- A clear cover in front of a toy drone's camera, to keep out dust and fingers.
- Datum: centre of its seat in the camera housing, z forward along the lens axis.
- Seat: flat floor at z 0 with a 3 mm aperture, inside a collar 4.6 mm in bore and 0.8 mm deep. The cover is cemented here.
- Below the aperture a slot 1.6 mm wide goes through the seat's floor, from 1.3 to 2.3 mm off the axis. It is free for the cover's use.
- The camera's lens barrel, 6 mm across, begins at z −0.9. Its focus is fixed and must not shift.
- The housing's front edge is at z 2.0; the cover stays behind it.
- It should look like a domed lens, with no moulding mark in view.
- 200,000 a year.

A dome normally acts as a lens, and a fixed-focus camera can't correct for that. So the cover is a meniscus whose two faces cancel.

With a 4.4 mm front radius, 1.15 mm centre thickness and acrylic's index of 1.49, the back radius must be 4.4 − 1.15 × (1 − 1/1.49) = 4.02 mm. Acrylic is clear and fairly scratch-resistant, and it moulds directly to polished faces.

The cover is 4.4 mm across, 0.1 mm clear all round in its collar, and 1.5 mm high, so the housing's edge protects it. A flat rim outside the hollow rests on the seat and takes the cement.

The gate can't go on either face, and on the rim it would foul the collar. It goes on the end of a small lug, 1.4 mm wide and 0.3 mm long, that points back into the slot. The lug ends 0.6 mm short of the camera, leaving room for the gate's stub.

CAD program (CadQuery, mm):

```python
"""Lens cover."""

import cadquery as cq

LENS_D = 4.4
LENS_HOLE_D = 3
LENS_R, LENS_T, LENS_H, ACRYLIC_INDEX = 4.4, 1.15, 1.5, 1.49
GATE_LUG_W = 1.4
LENS_LUG_L = 0.3


def gate_lug(inner_r, outer_r, low, high):
    """A short stretch of a ring about z, on its -y side."""
    stretch = cq.Workplane("XY", origin=(0, -2 * outer_r, low)).box(
        GATE_LUG_W, 2 * outer_r, high - low, centered=(True, False, False)
    )
    return (
        cq.Workplane("XY", origin=(0, 0, low))
        .circle(outer_r)
        .circle(inner_r)
        .extrude(high - low)
        .intersect(stretch)
    )


def make_lens_cover():
    # A meniscus with no optical power, so that the camera behind it stays in focus
    back_r, back_top = LENS_R - LENS_T * (1 - 1 / ACRYLIC_INDEX), LENS_H - LENS_T
    front = cq.Workplane("XY", origin=(0, 0, LENS_H - LENS_R)).sphere(LENS_R)
    hollow = cq.Workplane("XY", origin=(0, 0, back_top - back_r)).sphere(back_r)
    lens = (
        cq.Workplane("XY")
        .circle(LENS_D / 2)
        .extrude(2 * LENS_H)
        .intersect(front)
        .cut(hollow)
    )
    # The gate's lug lies below the aperture and ends 0.6 short of the camera
    return lens.union(gate_lug(LENS_HOLE_D / 2, LENS_D / 2, -LENS_LUG_L, back_top))


result = make_lens_cover()
```
